Design the axle for a caster wheel on a hand-pushed crane. The wheel has its own ball bearings, with a 25 mm bore and a hub 90 mm long. The hub fits between two fork walls, each 6 mm thick with a 25 mm hole. Those walls are the webs of channels that open outwards and are 78 mm wide inside, so whatever sits at the ends must fit there.

The wheel carries 11.2 kN at rated load and 13.4 kN at proof. Take it as acting at the middle of the hub, to be safe. The axle does not turn. It must draw the walls against the hub, and come out with hand tools so that a worn wheel can be changed. The crane stands in the rain at times. Quantity: 800 a year.

Bending decides the steel. With the load at mid-hub and the walls' centres 96 mm apart, the moment at proof is 13,400 × 96/4 = 322 N·m. On a 24.9 mm shaft that is 212 MPa. Mild steel at 235 MPa leaves almost nothing, so the axle is C45.

It is turned in one piece from hexagon bar: a head 36 mm across flats and 8 mm thick, a 24.9 mm shank, and an M20 thread 32 mm long. The 0.1 mm of play lets it slide through the hub and both walls.

Hub and walls measure 102 mm together, and the shank is 101 mm. It therefore ends 1 mm inside the far wall, and the nut pulls on the fork instead of on the shoulder. The thread has room for a washer and a tall lock nut. The shank goes in bare and greased, because its play is only 0.05 mm a side, less than a usual coat of paint. Paint protects the head, the nut and the end of the thread once the wheel is fitted.

The head keeps the bar's hexagon, so that a socket can hold the axle while the nut turns. A round head would give a spanner no hold. The lock nut's drag could then spin the axle, and the wheel might not come off with hand tools. The hexagon measures 41.6 mm over the corners, so the head and a socket on it fit inside the 78 mm channel.

The part in FreeCAD (millimetres):

```python
"""Wheel axle."""

import math

import FreeCAD as App
import Part
from FreeCAD import Vector

CHAMFER = 0.8
FORK = (90, 40, 6)
WHEEL_HUB = 90
HEAD_HEX = 36  # across the flats of the bar
# The head's 42 lies just outside the bar's corners, so that only they are chamfered
AXLE = [(42, 8), (24.9, WHEEL_HUB + 2 * FORK[2] - 1), (20, 32)]  # M20

(head_d, head_h), (shaft_d, shaft_h), (thread_d, thread_h) = AXLE
length = head_h + shaft_h + thread_h

# Half section in the YZ plane, as (radius, height)
section = [
    (0, 0),
    (head_d / 2 - CHAMFER, 0),
    (head_d / 2, CHAMFER),
    (head_d / 2, head_h),
    (shaft_d / 2, head_h),
    (shaft_d / 2, head_h + shaft_h),
    (thread_d / 2, head_h + shaft_h),
    (thread_d / 2, length - CHAMFER),
    (thread_d / 2 - CHAMFER, length),
    (0, length),
    (0, 0),
]
profile = Part.Face(Part.makePolygon([Vector(0, r, z) for r, z in section]))
axle = profile.revolve(Vector(0, 0, 0), Vector(0, 0, 1), 360)

# The hexagon bar that the axle is turned from
corner_r = HEAD_HEX / 0.75**0.5 / 2
corners = [
    Vector(corner_r * math.cos(math.radians(a)), corner_r * math.sin(math.radians(a)), 0)
    for a in range(0, 360, 60)
]
bar = Part.Face(Part.makePolygon(corners + corners[:1])).extrude(Vector(0, 0, length))

result = axle.common(bar)
Part.show(result)
```
